The lower body of a 334 kg site robot, 434 mm wide and 144 mm high, joins a bulkhead at its front edge, a tail that slopes from 540 mm back at the underside to 585 mm back at 53 mm up, and a cover along its top edges; it carries a 15.5 kg battery in rain and rubble. Measured back from the front edge and up from the underside, each side takes a wheel drive at 382/58 (86 mm spigot, four M8 on 102 mm, on an 8 mm plate 104 mm square that is welded outside the wall; inside, two upright ribs of 24 x 2.5 mm stand behind the plate's side edges and are welded to wall, floor and cover, whose top lies 231 mm up), a 60 mm fan at 118/74 (M4 on 50 mm square) with a grille (M4 on 168 x 64 mm), and one M6 bracket screw at 534/118. A wheel brings 1,000 N upward 73 mm outside the wall and 900 N sideways 145 mm below its axis; a motor controller, 80 x 174 mm over its ears, enters from below at 472 mm, and 40 tubs are needed a year.

The tub has to keep water out and hold two drives in line. I cut it from one blank of 2.5 mm S235 and fold up both sides, so the two lower edges need no weld. The inside bend radius is 2.5 mm.

A wheel's worst moment is 1,000 × 0.073 + 900 × 0.145 = 204 Nm. The 104 mm plate turns that into about 2.0 kN, inward at its upper edge and outward at its lower one, which suits thin sheet better than a load at four screws. The wall alone would still yield: between floor and cover, 204 / 0.231 × 0.121 = 107 Nm bend it at the plate's upper edge, and even 300 mm of its length would see 342 MPa, where S235 yields at 235. So the two ribs must be welded in; with 50 mm of wall each, they see about 111 MPa. The drive hole is 86.5 mm, and its lower edge stays 14.7 mm above the underside, clear of the bend.

The fan throat is 56 mm. The belly opening is 92 x 186 mm, which leaves 6 mm round the controller, and six screws surround it. Holes of 5.4 and 8.7 mm take pressed-in M4 and M6 nuts, because 2.5 mm of sheet holds too few threads.

The part in FreeCAD (millimetres):

```python
"""Hull tub. x runs rearward and z upward; the front edge lies at x = -100 and the underside at z = 87, above the ground at z = 0."""

import math
import FreeCAD as App
import Part
from FreeCAD import Vector

WALL = 2.5
CLEAR = {3: 3.4, 4: 4.5, 5: 5.5, 6: 6.6, 8: 9}  # ISO 273 medium
CLINCH_HOLE = {3: 4.2, 4: 5.4, 6: 8.7}  # self-clinching nuts
SCREW_LINE = 10
AXLE_X = 282
REAR_R = 145
SPIGOT_D = 86
FLANGE_PCD = 102
HULL_Y, HULL_Z0, SEAM_Z, HULL_Z1 = 217, 87, 231, 318
HULL_X0, TAIL_X = -100, 485
TAIL = [(440, HULL_Z0), (TAIL_X, 140), (TAIL_X, 255), (435, HULL_Z1)]
GRILLE_X = 18
GRILLE_Z = 161
GRILLE_L = 182
GRILLE_H = 80
FAN = 60
FAN_PITCH = 50
BELLY_X = (-316, 372)
BELLY_HATCH = (92, 186)
SIDES = (-1, 1)


def spots(place, points):
    return [(place[0] + x, place[1] + y) for x, y in points]


def corners(length, width):
    return [(a * length / 2, b * width / 2) for a in SIDES for b in SIDES]


def circle(pcd, count, first=0):
    turns = [math.radians(first + 360 * k / count) for k in range(count)]
    return [(pcd / 2 * math.cos(a), pcd / 2 * math.sin(a)) for a in turns]


def drill_sides(places, d):
    """Holes through both side walls, at x and z."""
    return [Part.makeCylinder(d / 2, 2 * HULL_Y + 2, Vector(x, -HULL_Y - 1, z), Vector(0, 1, 0)) for x, z in places]


def drill_floor(places, d):
    """Holes through the floor, at x and y."""
    return [Part.makeCylinder(d / 2, WALL + 2, Vector(x, y, HULL_Z0 - 1)) for x, y in places]


def grown(size, by):
    return [v + 2 * by for v in size]


def opening(place, size):
    """A cutter for a hatch in the floor, with rounded corners."""
    length, width = size
    box = Part.makeBox(length, width, WALL + 2, Vector(place[0] - length / 2, place[1] - width / 2, HULL_Z0 - 1))
    upright = [e for e in box.Edges if e.BoundBox.XLength < 1 and e.BoundBox.YLength < 1]
    return box.makeFillet(10, upright)


def lid_screws(size, along, across):
    """The screws round an opening, in so many bays each way."""
    length, width = grown(size, SCREW_LINE)
    return [(length * (a / along - 0.5), width * (b / across - 0.5)) for a in range(along + 1) for b in range(across + 1) if a in (0, along) or b in (0, across)]


def trough(x0, x1, y, z0, z1, radius):
    """A block across the hull with its two long bottom edges rounded."""
    box = Part.makeBox(x1 - x0, 2 * y, z1 - z0, Vector(x0, -y, z0))
    bottom = [e for e in box.Edges if abs(e.CenterOfMass.z - z0) < 0.01 and abs(abs(e.CenterOfMass.y) - y) < 0.01]
    return box.makeFillet(radius, bottom)


REAR_DRIVES = (AXLE_X, REAR_R)  # 16 mm stay free between the inner ends of the two drives
FLANGE_BOLTS = circle(FLANGE_PCD, 4, 45)
GRILLES = (GRILLE_X, GRILLE_Z)
GRILLE_SCREWS = corners(GRILLE_L - 14, GRILLE_H - 16)
LIFT_BOLTS = [(382, 275), (410, 275), (434, 205)]
BELLY, BELLY_SCREWS = (BELLY_X[1], 0), lid_screws(BELLY_HATCH, 1, 2)
FAN_SCREWS = corners(FAN_PITCH, FAN_PITCH)

# folded sheet, 2.5 mm inside the bends
outer = trough(HULL_X0, TAIL_X, HULL_Y, HULL_Z0, SEAM_Z, 2 * WALL)
inner = trough(HULL_X0 - 1, TAIL_X + 1, HULL_Y - WALL, HULL_Z0 + WALL, SEAM_Z + 1, WALL)
tub = outer.cut(inner)

# sloping tail, with the floor and its bends ending 2 mm ahead of it
floor_end = TAIL[0][0] - 2
bend_z = HULL_Z0 + 2 * WALL
slope = (TAIL[1][0] - TAIL[0][0]) / (TAIL[1][1] - TAIL[0][1])
tail = [(floor_end, 0), (floor_end, bend_z), (TAIL[0][0] + 2 * WALL * slope, bend_z), TAIL[1], (TAIL_X, 0)]
outline = Part.makePolygon([Vector(x, -HULL_Y - 1, z) for x, z in tail + tail[:1]])
tub = tub.cut(Part.Face(outline).extrude(Vector(0, 2 * HULL_Y + 2, 0)))

holes = drill_sides([REAR_DRIVES], SPIGOT_D + 0.5)
holes += drill_sides(spots(REAR_DRIVES, FLANGE_BOLTS), CLEAR[8])
holes += drill_sides([GRILLES], FAN - 4)  # fan throats
holes += drill_sides(spots(GRILLES, GRILLE_SCREWS + FAN_SCREWS), CLINCH_HOLE[4])
holes += drill_sides([(x, z) for x, z in LIFT_BOLTS if z < SEAM_Z], CLINCH_HOLE[6])
holes.append(opening(BELLY, BELLY_HATCH))
holes += drill_floor(spots(BELLY, BELLY_SCREWS), CLINCH_HOLE[4])
tub = tub.cut(holes).removeSplitter()

result = tub
Part.show(result)
```
